A spring-loaded plunger locks the clutch of a valve's hand gear, and this part holds and guides it in the aluminium case, outdoors, 2,000 a year. Counted outwards from the axis of the 32 mm clutch sleeve that turns beneath, the case has an M12 x 1 thread under a flat seat 17 mm across at 30 mm. The stainless plunger is 8 mm thick up to 23.5 mm, 5.5 mm up to 38 mm and 4 mm beyond, must lift by exactly 3 mm, takes up to 1.1 kN sideways at 13.5 mm, and is pressed down by a spring 7.5 mm across that needs 17.5 mm of length at rest; a 16 mm ball knob on its end rests at 50 mm, and gloved or wet fingers must be able to pull it.

One turned piece can be screw, guide and stop at once. It is made from 14 mm hexagon bar, so the spanner flats need no milling and its corners fit the 17 mm seat. C360 brass cuts easily, does not rust, and lets a stainless plunger slide without seizing.

The threaded end reaches down to 17 mm from the sleeve's axis. That is 1 mm clear of the turning sleeve, and it supports the plunger close to where the side force acts. Behind the thread, a 10.6 mm relief lets the hexagon seat flat.

An 8 mm bore holds plunger and spring and ends at 41 mm. The plunger's 5.5 mm shoulder meets that floor after 3 mm of lift, and the spring has its 17.5 mm. Only a 4.1 mm hole continues for the plunger's thin end.

The last 7 mm is a neck 8 mm across. The 16 mm knob overhangs it by 4 mm all round, so fingers can hook underneath.

The part in OpenSCAD (millimetres):

```openscad
// Lock guide.

$fn = 96;

eps = 0.01;

LOCK_SEAT = 30;
LOCK_D = 8;

GUIDE_HEX = LOCK_SEAT + 13;
GUIDE_END = LOCK_SEAT + 20;
GUIDE_NECK = 8;
GUIDE_FLOOR = LOCK_SEAT + 11;

module guide() {
    difference() {
        union() {
            translate([0, 0, LOCK_SEAT])
                cylinder(r = 7 / cos(30), h = GUIDE_HEX - LOCK_SEAT, $fn = 6);

            // fingers hook under the knob here
            translate([0, 0, GUIDE_HEX - eps])
                cylinder(d = GUIDE_NECK, h = GUIDE_END - GUIDE_HEX + eps);

            rotate_extrude()
                polygon([
                    [0, LOCK_SEAT - 13],
                    [5.3, LOCK_SEAT - 13],
                    [6, LOCK_SEAT - 12.3],
                    [6, LOCK_SEAT - 2],
                    [5.3, LOCK_SEAT - 2],
                    [5.3, LOCK_SEAT + eps],
                    [0, LOCK_SEAT + eps]
                ]);
        }

        cylinder(d = LOCK_D, h = GUIDE_FLOOR);
        cylinder(d = 4.1, h = GUIDE_END + eps);
    }
}

guide();
```
